Dirty water gathers between two rubber blades and leaves through this piece into a vacuum hose of 32 mm bore. At work, the squeegee's stainless top plate lies with its upper face 52 mm above the floor; it is 4.76 mm thick and has a 32.2 mm hole. An aluminium bar under it, 19 mm thick, has a 32.5 mm hole on the same axis and is taken off at times. The hose is pushed on from above, sways as the squeegee swings, and must not slip off. Grit, stone dust and polishing chemicals pass through at speed. 300 a year.

A plain length of tube does the job, with a clip to hold the hose. The hose fixes its outside at 32 mm. I choose stainless 304, which welds to the top plate and stands the grit and chemicals, with a 1.5 mm wall that leaves a 29 mm bore.

The lower end decides how well it sucks. It stands about 7 mm above the floor at work. The gap round its rim is then π × 29 × 7 = 638 mm², close to the bore's 660 mm², so the air is fast at the floor but not throttled.

Above the plate it stands 45 mm high, which gives the hose a grip longer than its own diameter. Together that makes 90 mm. The tube is smooth and no thicker than the hose's bore, so length alone does not hold a hose that sways: a worm-drive clip round the hose, above the plate, keeps it on.

The tube is welded to the plate only. The bar's hole has 0.25 mm of air round it, so the bar drops off downward when its screws are out. The tube is sawn square, and coated together with the plate.

The model, in build123d:

```python
"""Suction tube. z = 0 is its lower end, 7 mm above the floor at work."""

from build123d import *

CUT = Mode.SUBTRACT
SUCTION_D = 32
SUCTION_WALL = 1.5
SUCTION_L = 90


def disc(d, z0, z1, where=((0, 0),), mode=Mode.ADD):
    """Cylinders along z, at points (x, y) or at places."""
    with Locations(*[(p if isinstance(p, Location) else Pos(*p)) * Pos(0, 0, (z0 + z1) / 2) for p in where]):
        Cylinder(d / 2, z1 - z0, mode=mode)


d = SUCTION_D
wall_t = SUCTION_WALL
length = SUCTION_L

with BuildPart() as pipe:
    disc(d, 0, length)
    disc(d - 2 * wall_t, 0, length, mode=CUT)

result = pipe.part
```
